Along each side of an underwater crawler's hull runs a water pipe whose jets rinse the track below. Two clamps hold each pipe. This part is the fixed half of one clamp, between hull and pipe.

- The pipe is 21.3 mm across. Its axis runs 35 mm from the hull's upright side, which is 3 mm stainless sheet.
- The fitter turns the pipe in its clamps to aim the jets, then locks it. It must not turn afterwards.
- A loose cap, 14 mm thick, closes over the pipe with two M6 × 25 screws, 36 mm apart, one above and one below the pipe.
- Each pipe with its valve and fittings weighs about 2 kg, and the valve's lever is worked by hand.
- Wet, silty, and hosed down daily.
- 160 a year.

The job is to hold a round pipe at a set distance and let it turn until the screws are tight. A solid block of stainless 304 bridges the space and is welded to the hull's sheet, so nothing pierces the hull.

The block is sawn from bar, 30 mm along the pipe, 50 high and 34 deep. Its half-round seat is milled to the pipe's 21.3 mm. The face stops 1 mm short of the pipe's axis. With the same on the cap, a 2 mm gap stays open, so the screws squeeze the pipe and not block on block.

The M6 holes are 12 mm deep. A 25 mm screw through the 14 mm cap and the gap enters by 9 mm, one and a half diameters. At 36 mm apart, the holes leave 4.4 mm of metal beside the seat. Tumbling takes off the sharp edges.

CAD program (CadQuery, mm):

```python
"""Clamp base. The pipe's axis is the x axis; y is upright, and z points away from the hull, whose side is at z = -35."""

import cadquery as cq

PIPE_D = 21.3
WASH_OFF = 35
CLAMP_SIZE = (30, 50)
CLAMP_SCREWS = 36
CLAMP_GAP = 2
height = WASH_OFF - CLAMP_GAP / 2
hole = 6
depth = 12

pipe = cq.Workplane("YZ").circle(PIPE_D / 2).extrude(CLAMP_SIZE[0] / 2, both=True)

result = (
    cq.Workplane("XY", origin=(0, 0, -CLAMP_GAP / 2))
    .rect(*CLAMP_SIZE)
    .extrude(-height)
    .pushPoints([(0, -CLAMP_SCREWS / 2), (0, CLAMP_SCREWS / 2)])
    .circle(hole / 2)
    .cutBlind(-depth)
    .cut(pipe)
)
```
